The upper shell of a hobby servo covers its gears, guides the output shaft and fixes the servo to a plate with a 20.4 x 8.7 mm cut-out, top face at Z 14.5, by M1.6 screws at X -1.65 and 21.65 (mm from the lead's end of the base, centre line). It sits on the middle case at Z 11.7 over a lip reaching Z 13.1, is held by 1 mm screws rising to Z 14.65 at X 1.2 and 18.8, Y ±3, and steadies pins of 0.8 at X 9.05 (top Z 21.25) and 0.6 at X 13.025 (top Z 18.15), whose spacing may be 0.1 out. Wheels are up to 6.9 across; those on the larger pin reach Z 17, its 3.15 pinion and the shaft's wheel Z 20.3; the 3.47 shaft at X 4.65 has a 4.1 shoulder and a 51.4 degree lug of 3.41 radius, both up to Z 21.2, centred toward X 0, to be stopped just past 90 degrees each way against 0.079 N m; the small pin's gear, top at Z 14.3, must not climb; 500,000 a year.

A PA6 moulding parted at the tabs' underside can draft 0.5 degrees both ways and keep that mounting face flat. The walls are about 0.6 mm, which leaves room for the 6.9 mm wheels.

A round tower rises over the output and a lobe over the larger pin, with the shaft's bore at 3.5 mm. The larger pin gets a round 0.81 mm socket. The smaller gets a slot 0.61 wide and 0.86 long, which absorbs the spacing error while its flanks still resist the teeth's driving force. One core forms the bore and both sockets, which holds their spacing.

Two blocks in the tower meet the lug at 92 degrees each way. A rib hangs to Z 14.4 and keeps the small pin's gear down. The corner bosses have 0.8 mm pilot holes, in which the screws form about 2.5 mm of full thread. The tabs are 1.1 mm thick with 1.8 mm holes.

The model, in build123d:

```python
"""Top case."""

from collections import namedtuple
from math import radians, tan
from build123d import *

LENGTH = 20.1  # at the tabs, where the draft is widest
WIDTH = 8.5
MIDDLE_X = 10
DRAFT = 0.5  # degrees
ROOF_Z = 19.1
SLOPE_X, SLOPE_DROP = 13.5, 1.3
OUTPUT_X = 4.65
TOWER_D, TOWER_Z = 8.7, 21.9
LOBE_D = 4.7
TAB_Z, TAB_THICK, TAB_R, OVER_TABS = 14.5, 1.1, 5.7, 27
TAB_HOLE, TAB_PITCH = 1.8, 23.3  # ISO 273 clearance for M1.6 mounting screws
WALL = 0.6
ROOF = 0.7
TOWER_ROOF = 0.6
HIGH_SEAM = 11.7
BLEND = 0.4
LEAD_IN, WIDE_LEAD_IN = 0.15, 0.3
TOWER_ROOM, LOBE_ROOM = 7.2, 3.6  # at the seam
CORNER_X = 8.8
CORNER_Y = 3
NEAR_BOSS_CORED, FAR_BOSS_CORED = 6.3, 5.5
TOP_BOSS = 1
SCREW_D = 1
SCREW_PITCH = 0.32
SCREW_PILOT = 0.8
NEAR_SCREWS, FAR_SCREWS = ([(MIDDLE_X + end * CORNER_X, side * CORNER_Y) for side in (-1, 1)] for end in (-1, 1))
SCREWS = NEAR_SCREWS + FAR_SCREWS
LOBE_CENTRES = 4.4
Stage = namedtuple("Stage", "module pinion wheel shift face centres gates")  # shift: modules, out on the pinion; the wheel is shifted in to suit the centres
STAGES = [
    Stage(0.15, 11, 32, 0.25, 0.8, 3.225, 3),
    Stage(0.15, 11, 42, 0.25, 0.7, 3.975, 3),
    Stage(0.2, 11, 33, 0.25, 1.2, LOBE_CENTRES, 3),
    Stage(0.25, 9, 26, 0.3, 2, LOBE_CENTRES, 4),
    Stage(0.3, 8, 21, 0.25, 3, LOBE_CENTRES, 1),
]
GEAR_GAP = 0.3
TOP_PLAY = 0.1
MAIN_PIN_X = OUTPUT_X + LOBE_CENTRES
SMALL_PIN_X = MAIN_PIN_X + STAGES[1].centres
LOWEST_WHEEL_Z = 12.5
STACK_Z = [LOWEST_WHEEL_Z + sum(s.face + GEAR_GAP for s in STAGES[1:k]) for k in range(1, len(STAGES))]
WHEEL_Z = [STACK_Z[1], *STACK_Z]
FIRST_WHEEL_TOP, OUTPUT_WHEEL_TOP = WHEEL_Z[0] + STAGES[0].face, WHEEL_Z[4] + STAGES[4].face
MAIN_PIN_D, MAIN_PIN_LONG, MAIN_PIN_Z = 0.8, 12, 9.25
SMALL_PIN_D, SMALL_PIN_LONG, SMALL_PIN_Z = 0.6, 7, 11.15
SOCKET_BOSS, SOCKET_PLAY, PIN_END_PLAY, SMALL_SOCKET_Z = 0.9, 0.01, 0.2, 17.3  # their tops stand in sockets of the top case
SOCKET_SLOT = 0.25  # the small pin's socket is this much longer along the line of centres, for the pins' distance scatters by 0.1 each way between the two cases
KEEPER, KEEPER_WIDE, KEEPER_OFF = 0.6, 0.9, 0.65  # rib that holds the first gear down
SHAFT_BORE = 3.5
LUG_ANGLE = 3 * 360 / STAGES[4].wheel
STOP_Z, STOP_ANGLE, STOP_INNER = OUTPUT_WHEEL_TOP + 0.25, 30, 2.15
TRAVEL = 92  # degrees each way, to the stops
UP = (Align.CENTER, Align.CENTER, Align.MIN)


def lean(z):
    """How far the draft has brought the outside in at height z."""
    return abs(z - TAB_Z) * tan(radians(DRAFT))


def room_outline(z, boss, inset=WALL):
    """The inside of the case at height z, less a boss of that radius in each corner."""
    with BuildSketch(Plane.XY.offset(z)) as outline:
        with Locations((MIDDLE_X, 0)):
            Rectangle(LENGTH - 2 * (lean(z) + inset), WIDTH - 2 * (lean(z) + inset))
        with Locations(*SCREWS):
            Circle(boss, mode=Mode.SUBTRACT)
        fillet(outline.vertices(), BLEND)
    return outline.sketch


def drafted(outline, to_z, angle=DRAFT, blend=0):
    """A prism from the outline to the height to_z, narrowing on the way; blend rounds its far edge."""
    z = outline.center().Z
    way = Plane((0, 0, z), z_dir=(0, 0, to_z - z))
    with BuildPart(mode=Mode.PRIVATE) as prism:
        extrude(outline, amount=to_z - z, dir=(0, 0, 1))
        draft(prism.faces() - prism.faces().filter_by(Plane.XY), way, angle)
        if blend:
            fillet(prism.faces().sort_by(Axis(way.origin, way.z_dir))[-1].edges(), blend)
    return prism.part


def sector(inner, outer, start, end):
    with BuildSketch() as ring:
        with BuildLine():
            a = CenterArc((0, 0), inner, start, end - start)
            b = CenterArc((0, 0), outer, start, end - start)
            Line(a @ 0, b @ 0)
            Line(a @ 1, b @ 1)
        make_face()
    return ring.sketch


near, far = MIDDLE_X - LENGTH / 2, MIDDLE_X + LENGTH / 2
eave_z, ceiling, tower_ceiling = ROOF_Z - SLOPE_DROP, ROOF_Z - ROOF, TOWER_Z - TOWER_ROOF
with BuildPart() as case:
    with BuildSketch(Plane.XZ):
        Polygon((near + lean(HIGH_SEAM), HIGH_SEAM), (far - lean(HIGH_SEAM), HIGH_SEAM), (far, TAB_Z), (far - lean(eave_z), eave_z),
                (SLOPE_X, ROOF_Z), (near + lean(ROOF_Z), ROOF_Z), (near, TAB_Z), align=None)
    extrude(amount=WIDTH, both=True)
    for x, d in ((OUTPUT_X, TOWER_D), (MAIN_PIN_X, LOBE_D)):
        with BuildSketch(Plane.XY.offset(ROOF_Z)), Locations((x, 0)):
            Circle(d / 2)
        extrude(amount=TOWER_Z - ROOF_Z, taper=DRAFT)
    with BuildSketch(Plane.XY.offset(TAB_Z)), Locations((MIDDLE_X, 0)), GridLocations(OVER_TABS - 2 * TAB_R, 0, 2, 1):
        Circle(TAB_R)
    extrude(amount=TAB_THICK, taper=DRAFT)
    with BuildSketch(Plane.YZ):  # the two sides trim tabs and tower
        side = [(WIDTH / 2 - lean(z), z) for z in (HIGH_SEAM, TAB_Z, TOWER_Z)]
        Polygon(*side, *[(-y, z) for y, z in reversed(side)], align=None)
    extrude(amount=OVER_TABS, both=True, mode=Mode.INTERSECT)
    with Locations((MIDDLE_X, 0, TAB_Z)), GridLocations(TAB_PITCH, 0, 2, 1):
        Hole(TAB_HOLE / 2)

    with BuildPart(mode=Mode.SUBTRACT):  # gear room
        add(drafted(room_outline(HIGH_SEAM, TOP_BOSS), ceiling))
        split(bisect_by=Plane((SLOPE_X, 0, ceiling), z_dir=(SLOPE_DROP, 0, far - SLOPE_X)), keep=Keep.BOTTOM)
    for x, d in ((OUTPUT_X, TOWER_ROOM), (MAIN_PIN_X, LOBE_ROOM)):
        with BuildSketch(Plane.XY.offset(HIGH_SEAM)), Locations((x, 0)):
            Circle(d / 2)
        extrude(amount=tower_ceiling - HIGH_SEAM, taper=DRAFT, mode=Mode.SUBTRACT)
    with Locations((OUTPUT_X, 0, tower_ceiling)):
        Hole(SHAFT_BORE / 2, TOWER_ROOF)
        Cone(SHAFT_BORE / 2 + LEAD_IN / 2, SHAFT_BORE / 2, LEAD_IN / 2, align=UP, mode=Mode.SUBTRACT)

    with BuildSketch(Plane.XY.offset(STOP_Z)), Locations((OUTPUT_X, 0)):  # travel stops
        stop_face = 180 - LUG_ANGLE / 2 - TRAVEL
        for start in (stop_face - STOP_ANGLE, -stop_face):
            add(sector(STOP_INNER, TOWER_ROOM / 2 + WALL / 4, start, start + STOP_ANGLE))
    extrude(amount=tower_ceiling - STOP_Z)

    main_socket_z = OUTPUT_WHEEL_TOP + TOP_PLAY
    sockets = ((MAIN_PIN_X, MAIN_PIN_D, main_socket_z, LEAD_IN, tower_ceiling), (SMALL_PIN_X, SMALL_PIN_D, SMALL_SOCKET_Z, WIDE_LEAD_IN, ceiling))
    for x, d, mouth, lead_in, roof in sockets:  # bosses for the pins' tops, with their lead-ins
        with Locations((x, 0, mouth)):
            Cylinder(SOCKET_BOSS, roof - mouth, align=UP)
            Cone(d / 2 + lead_in, d / 2, lead_in, align=UP, mode=Mode.SUBTRACT)
    with Locations((MAIN_PIN_X, 0, main_socket_z)):  # the main pin's socket is round
        Cylinder((MAIN_PIN_D + SOCKET_PLAY) / 2, MAIN_PIN_Z + MAIN_PIN_LONG + PIN_END_PLAY - main_socket_z, align=UP, mode=Mode.SUBTRACT)
    with BuildSketch(Plane.XY.offset(SMALL_SOCKET_Z)), Locations((SMALL_PIN_X, 0)):  # the small pin's is a slot, whose flanks take the teeth's driving force
        SlotCenterToCenter(SOCKET_SLOT, SMALL_PIN_D + SOCKET_PLAY)
    extrude(amount=SMALL_PIN_Z + SMALL_PIN_LONG + PIN_END_PLAY - SMALL_SOCKET_Z, mode=Mode.SUBTRACT)
    with BuildSketch(Plane.XY.offset(ceiling)), Locations((SMALL_PIN_X + KEEPER_OFF, 0)):  # keeper
        Rectangle(KEEPER, KEEPER_WIDE, align=(Align.MIN, Align.CENTER))
    extrude(amount=FIRST_WHEEL_TOP + TOP_PLAY - ceiling, taper=DRAFT)

    for places, deep in ((NEAR_SCREWS, NEAR_BOSS_CORED), (FAR_SCREWS, FAR_BOSS_CORED)):
        with Locations(Plane.XY.offset(HIGH_SEAM)), Locations(*places):
            Cylinder(SCREW_PILOT / 2, deep, align=UP, mode=Mode.SUBTRACT)
            Cone(SCREW_D / 2, SCREW_PILOT / 2, SCREW_PITCH, align=UP, mode=Mode.SUBTRACT)

result = case.part
```
